- Holds the hand switches of a cutting machine beside its controller's screen, and comes out with them for wiring.
- Datum: this part's centre; u to the right, v up, in mm.
- To hold: a selector, a key switch and a push button with 22 mm barrels and 30 mm bezels; four toggles with 12 mm barrels and 17 mm bezels, two for each torch.
- The console's front has two openings behind it, 64 wide, from v = 14 to 234 and from -234 to -14.
- M4 nuts sit in that front at u = ±33, v = -245, 0 and 245.
- Free space: u = -65 to 56, 527 high.
- Gloved hands, dust.
- One per machine, 120 a year.

Gloved hands need space between switches, and the barrels must fall inside the two openings. A flat strip in 2 mm DC01, laser-cut and painted black, takes them all. At 120 a year a stamping tool would not pay.

At 80 x 505 mm the strip covers both openings and leaves 7 mm beyond the screw centres at each side. Six 4.5 mm holes meet the nuts. The middle pair lies on the bar between the openings, which supports the strip halfway.

The selector sits at the top, at v = 192. The key switch and button are at the bottom, 45 mm apart, with 15 mm between bezels. The toggles form a rectangle in the middle, 34 mm apart across and 74 mm apart in height, half of them in each opening. Holes of 22.3 and 12.2 mm fit the barrels. The three large switches stand 14 mm right of centre.

The part in build123d (millimetres):

```python
"""Switch strip."""

from build123d import *

SHEET = 2
CLEAR = {3: 3.4, 4: 4.5, 5: 5.5, 6: 6.6, 8: 9, 10: 11, 12: 13.5, 16: 17.5}  # ISO 273 medium
STRIP = (80, 505)
STRIP_SCREWS = [(u * 33, v * 245) for u in (-1, 1) for v in (-1, 0, 1)]
SELECTOR_AT, KEY_SWITCH_AT, BUTTON_AT = (14, 192), (14, -160), (14, -205)
TOGGLES_AT = [(u, v) for u in (-17, 17) for v in (36, -38)]
CUT = Mode.SUBTRACT


def pierce(d, *points):
    """Round holes in the open sketch."""
    with Locations(*points):
        Circle(d / 2, mode=CUT)


with BuildPart() as strip:
    with BuildSketch():
        RectangleRounded(*STRIP, 4)
        pierce(CLEAR[4], *STRIP_SCREWS)
        pierce(22.3, SELECTOR_AT, KEY_SWITCH_AT, BUTTON_AT)
        pierce(12.2, *TOGGLES_AT)
    extrude(amount=SHEET)

result = strip.part
```
